Two of these flank the flight camera in a racing quadcopter, between floor and lid; 600 a year. Datum: midway between the feet, at floor level; x to the rear, y up; mm.

- Floor, 3.5 thick: slots 3.48 × 1.48, centred at x ±12.95. The plate must stand in them while the lid is off.
- Lid, 1.5 thick: slots 3.55 × 1.55 directly above. Nothing may stand out on top.
- Posts hold floor and lid 30 apart; the plate must not rattle between them.
- The camera hangs on one M2 screw per side, which is both pivot and clamp. Its normal place is x 0 at mid-height, with a choice of about 5 further back or lower.
- The camera weighs 20 g and accelerates at 86 m/s², so each plate takes about 0.9 N.
- Keep it light and cheap.

At 0.9 N strength hardly matters; fit does. The plate is routed from 1.5 mm phenolic laminate, which is cheap and fills the slots.

Tabs 3.5 mm wide push into the tight floor slots and hold the plate upright. The lower ones are 3 mm long. The upper ones are 1.4 mm, so they end inside the lid. Their ends are chamfered 0.4 mm on all four sides to find the slots, which means turning the plate over once. Between shoulders it is 30.1 mm high, so closing the lid nips it by 0.1 mm. Drilled reliefs beside the tabs let the shoulders sit flat.

Little material is needed between the feet and the pivot, so the outline is an X with splayed legs. Its waist leaves about 2 mm of edge outside three 3 mm holes, the second and third 4.6 mm behind and below the first. An M2 screw can shift half a millimetre in them, for fine setting. Its head, about 3.8 mm across, then reaches only 1.4 mm to one side, short of the hole's 1.5 mm radius, so each screw needs an M2 washer, 5 mm across, under its head to clamp the camera.

The part in CadQuery (millimetres):

```python
"""Camera plate. Lies flat: x runs to the rear, y up."""

import cadquery as cq

PLATE_T = 1.5  # sold to 0.1 either way: each lot is gauged, and the tab slots follow this size
POST_L = 30  # within 0.05 either way
TAB_W = 3.5
TAB_BELOW, TAB_ABOVE = 3, PLATE_T - 0.1  # the upper ones end inside the lid, which is as thick as this plate
TAB_LEAD = 0.4  # chamfer on all four sides of a tab's end
SHOULDER_NIP = 0.1  # the plate is taller than the posts, so closing the lid draws floor and lid tight onto its shoulders
RELIEF_D, RELIEF_IN = 1.2, 0.5
UPRIGHT_H = POST_L + SHOULDER_NIP
CAMERA_L = 29.4
CAMERA_HOLE_D, CAMERA_HOLE_PITCH = 3, 4.6
CAMERA_FRONT_KNEE, CAMERA_FRONT_WAIST = (5.2, 4), (0.7, 4.8)  # knee: height, radius; waist: place, radius
CAMERA_REAR_KNEE, CAMERA_REAR_WAIST = (4.2, 4), (6, 7.3)
CAMERA_ARCH = [(-9, 4.4, 4.5), (8.7, 8.8, 6.3)]  # between the legs, below and above
CAMERA_TAB = (CAMERA_L - TAB_W) / 2


def outline(corners):
    """The plate inside a closed run of rounded corners."""
    body = cq.Workplane("XY").polyline([c[:2] for c in corners]).close().extrude(PLATE_T)
    for x, y, r in corners:
        if r > 0:
            body = body.edges(cq.selectors.NearestToPointSelector((x, y, PLATE_T / 2))).fillet(r)
    return body


def tabs(places):
    """An upright plate's tabs, below and above each place."""
    return (
        cq.Workplane("XY")
        .pushPoints([(x, -TAB_BELOW / 2) for x in places])
        .rect(TAB_W, TAB_BELOW)
        .extrude(PLATE_T)
        .pushPoints([(x, UPRIGHT_H + TAB_ABOVE / 2) for x in places])
        .rect(TAB_W, TAB_ABOVE)
        .extrude(PLATE_T)
    )


end, middle = CAMERA_L / 2, UPRIGHT_H / 2
(front_x, *_), (rear_x, *_) = CAMERA_ARCH
legs = [(-end, *CAMERA_FRONT_KNEE), (-end, 0, 0), (front_x, 0, 0), *CAMERA_ARCH, (rear_x, 0, 0), (end, 0, 0), (end, *CAMERA_REAR_KNEE)]
upper_legs = [(x, UPRIGHT_H - y, r) for x, y, r in reversed(legs)]
front_waist, rear_waist = ((x, middle, r) for x, r in (CAMERA_FRONT_WAIST, CAMERA_REAR_WAIST))
plate = (
    outline([front_waist, *legs, rear_waist, *upper_legs])
    .union(tabs((-CAMERA_TAB, CAMERA_TAB)))
    .faces("<Y or >Y")
    .edges()
    .chamfer(TAB_LEAD)
    .copyWorkplane(cq.Workplane("XY", origin=(0, middle, PLATE_T)))
    .rarray(CAMERA_L - 2 * (TAB_W + RELIEF_IN), UPRIGHT_H, 2, 2)
    .hole(RELIEF_D)
    .pushPoints([(0, 0), (CAMERA_HOLE_PITCH, 0), (0, -CAMERA_HOLE_PITCH)])
    .hole(CAMERA_HOLE_D)
)

result = plate
```
